Design the bracket that holds a geared motor on a flat steel shelf. Datum: the reducer's axis, at its mounting face; outboard is the shaft's side.
- Reducer: 70 mm square flange, 60 mm pilot, four M5 screws on the diagonals of a 75 mm circle. Behind the flange its round body is 59 mm across.
- The surface to stand on, a 1 mm shim on the shelf, lies 49.7 mm below the axis. The shelf has four M6 threads, 18 and 42 mm inboard of the face and 38 mm to each side of mid-travel. From 7 mm inboard of the face outward it is open for a sprocket and chain, over 68 mm along the robot, centred on mid-travel.
- The drive must shift 7 mm along the robot, square to the shaft, to tension a chain. The screws are reached only from above, with the motor in place.
- One chain pulls down at 26.7 mm outboard, another nearly level at 46.4. Either may reach 1,600 N when a wheel jams.
- The drive's heat leaves through this piece.
- 300 a year, inside a closed hull.

One bend does the job: an upright plate for the reducer and a foot turned inboard under it. The foot is 100 mm wide and reaches 57 mm back from the outer face, so all four screws stand beside the reducer's body and a key reaches them from above. Its slots are 6.6 mm wide and allow the 7 mm of travel.

The downward pull tips the bracket over its heel, 31 mm from the chain. With 4 mm sheet that gives 1,600 × 31 / (100 × 4² / 6) = 186 MPa, and more locally at the heel's corners. The level pull is harder on it. It acts 44.4 mm from the plate's middle and twists the upright's root with 3 × 1,600 × 44.4 / (100 × 4²) = 133 MPa of shear, which weighs as much as 231 MPa of tension, and it lifts one side of the foot besides. S235 yields at 235 MPa and would leave nothing for that, so it is S355MC, the cold-forming grade, which bends at a radius of one thickness; a jam should be tried on the first sample, with each chain in turn.

The upright narrows to 76 mm at the top and has a 60.3 mm hole for the pilot. It is laser-cut, bent and zinc-plated. The broad flat foot also passes the heat on.

The part in build123d (millimetres):

```python
"""Motor bracket. Its foot slides along the robot to set the far chain, and stands on a shim that sets the near one; its screws are reached from above.
Origin: on the reducer's axis and face; x runs along the robot, y up and z outboard"""

from math import cos, radians, sin, sqrt, tan
from build123d import *

clearance = {3: 3.4, 4: 4.5, 5: 5.5, 6: 6.6, 8: 9}  # ISO 273 medium
tyre_r = 126
chain_pitch = 9.525  # ISO 606 06B
wheelbase = 35 * chain_pitch
axle_y, axle_z = wheelbase / 2, tyre_r
doubler_up = 32
near_pitches, far_pitches = 9, 36  # from the reducer to each axle of its side
motor_y = (near_pitches ** 2 - far_pitches ** 2) * chain_pitch ** 2 / (2 * wheelbase)
motor_z = axle_z + sqrt((near_pitches * chain_pitch) ** 2 - (motor_y + axle_y) ** 2)
reducer_x = 71
reducer_pcd = 75
reducer_pilot = 60
shelf_t = 3
shelf_z = axle_z + doubler_up + shelf_t
bracket_t, bracket_r, bracket_half, bracket_foot, bracket_top = 4, 4, 50, 57, 38
bracket_screw_xs, bracket_screw_y = (29, 53), 38
chain_slack, chain_take_up = 2, 5  # the drive slides in to close the far chain, and out for 1.5% of wear
shim_t = 1  # one or two leaves, 0.5 to 3 in all: they set the near chain, and lift the drive for 1.5% of wear
foot_z = shelf_z + shim_t


def ring_of(pcd):
    """Four places on a circle, on its diagonals."""
    return [(pcd / 2 * cos(radians(a)), pcd / 2 * sin(radians(a))) for a in range(45, 360, 90)]


def both_sides(half):
    """An outline that is symmetric about its y axis, from its right half."""
    return [*half, *[(-x, y) for x, y in reversed(half)]]


def setback(angle, t, r):
    """From the sharp outer corner of a fold to where its radius begins."""
    return (r + t) * tan(radians(abs(angle) / 2))


def fold(on, a, b, angle, t, r):
    """Bends the sheet on a plane up (or down, if negative) to the left of the line a-b. Gives the flange's plane, from the middle of its root."""
    a, b = on.from_local_coords(a), on.from_local_coords(b)
    root = Plane(origin=(a + b) / 2, x_dir=b - a, z_dir=on.z_dir)
    hinge = Axis(root.from_local_coords((0, 0, t + r if angle > 0 else -r)), root.x_dir * (1 if angle > 0 else -1))
    with BuildSketch(Plane(origin=root.origin, x_dir=root.x_dir, z_dir=-root.y_dir)) as edge:
        Rectangle((b - a).length, t, align=(Align.CENTER, Align.MIN))
    revolve(edge.sketch, hinge, abs(angle))
    origin = hinge.position + (root.origin - hinge.position).rotate(hinge, abs(angle))
    return Plane(origin=origin, x_dir=root.x_dir, z_dir=root.z_dir.rotate(hinge, abs(angle)))


square = setback(90, bracket_t, bracket_r)
low = foot_z - motor_z + square
with BuildPart() as bracket:
    with BuildSketch() as upright:
        Polygon(*both_sides([(bracket_half, low), (bracket_half, low + 16), (bracket_top, bracket_top)]), align=None)
        fillet(upright.vertices().filter_by(lambda v: v.Y > low + 5), 10)
        Circle(reducer_pilot / 2 + 0.15, mode=Mode.SUBTRACT)
        with Locations(*ring_of(reducer_pcd)):
            Circle(clearance[5] / 2, mode=Mode.SUBTRACT)
    extrude(amount=bracket_t)
    on = fold(Plane.XY, (bracket_half, low), (-bracket_half, low), -90, bracket_t, bracket_r)
    with BuildSketch(on) as foot:
        Rectangle(2 * bracket_half, bracket_foot - square, align=(Align.CENTER, Align.MIN))
        fillet(foot.vertices().group_by(Axis.Y)[-1], 6)
        with Locations(*[(way * bracket_screw_y, reducer_x - bracket_r - x) for x in bracket_screw_xs for way in (-1, 1)]):
            SlotCenterToCenter(chain_slack + chain_take_up, clearance[6], mode=Mode.SUBTRACT)
    extrude(amount=bracket_t)

result = bracket.part
```
